- Sets the spring that presses a sliding drive plate toward a rack, and stops the plate if the teeth are forced apart.
- Datum: the face of the plate's bush flange (24 mm outside, 16 mm bore), on the shaft's axis.
- Shaft: its 16 mm journal ends 2 mm beyond the datum; an M10 × 1.5 thread follows for 50 mm. A thin M10 nut will lock the piece from behind.
- Spring: 46 mm long when free, 26 mm outside, 19.6 mm inside. It must work at 34 mm, where it gives 270 N.
- The plate may back off 1 mm, then must meet a hard stop.
- Reached with a spanner; 21 mm of room round the axis.
- 160 a year.

Spring seat, spring guide and stop can be one turned piece. A 30 mm hexagon gives the 26 mm spring a full seat, and its corners, 17.3 from the axis, stay inside the 21 mm of room. A 19 mm sleeve runs up inside the spring and keeps it straight.

The sleeve is 33 long against a spring length of 34, so the difference is the 1 mm of float. The fitter needs no gauge: run the nut up until the sleeve touches, then back it off two thirds of a turn, 1.5 × 2/3 = 1 mm.

When the nut is run home, the sleeve passes over the end of the 16 mm journal, so its front is bored 16.5. Behind the bore, 15 mm of full M10 thread remain. Hexagon bar in free-cutting steel needs no milling for the flats, and the piece is blackened.

The part in CadQuery (millimetres):

```python
"""Spring nut."""

import math
import cadquery as cq

LEAD_IN = 0.5
GUIDE_THREAD = 10
SPRING_FITTED = 34
FLOAT = 1  # over a chip, or in a crash, the teeth part so far; then the spring nuts stop them
SPRING_NUT_HEX, SPRING_NUT_T, SPRING_NUT_SLEEVE, SPRING_NUT_BORE, SPRING_NUT_TAP = 30, 8, 19, 16.5, 17

SPRING_NUT_L = SPRING_FITTED - FLOAT


def make_spring_nut():
    """Run up to the drive plate, backed off two thirds of a turn and locked; its sleeve guides the spring and stops the plate.

    z = 0 is the spring's seat on the hexagon, 34 behind the bush flange's face once the nut is set; z points toward the plate.
    """
    bored, cone = SPRING_NUT_TAP - SPRING_NUT_T, 0.3 * (SPRING_NUT_BORE - GUIDE_THREAD)
    hexagon = (
        cq.Workplane("XY")
        .polygon(6, SPRING_NUT_HEX / math.cos(math.radians(30)))
        .extrude(-SPRING_NUT_T)
    )
    sleeve = (
        cq.Workplane("XY")
        .circle(SPRING_NUT_SLEEVE / 2)
        .extrude(SPRING_NUT_L)
        .faces(">Z")
        .edges()
        .chamfer(LEAD_IN)
    )
    bore = (
        cq.Workplane("XZ")
        .polyline([
            (0, -SPRING_NUT_T),
            (GUIDE_THREAD / 2, -SPRING_NUT_T),
            (GUIDE_THREAD / 2, bored - cone),
            (SPRING_NUT_BORE / 2, bored),
            (SPRING_NUT_BORE / 2, SPRING_NUT_L),
            (0, SPRING_NUT_L),
        ])
        .close()
        .revolve(360, (0, 0), (0, 1))
    )
    return hexagon.union(sleeve).cut(bore)


result = make_spring_nut()
```
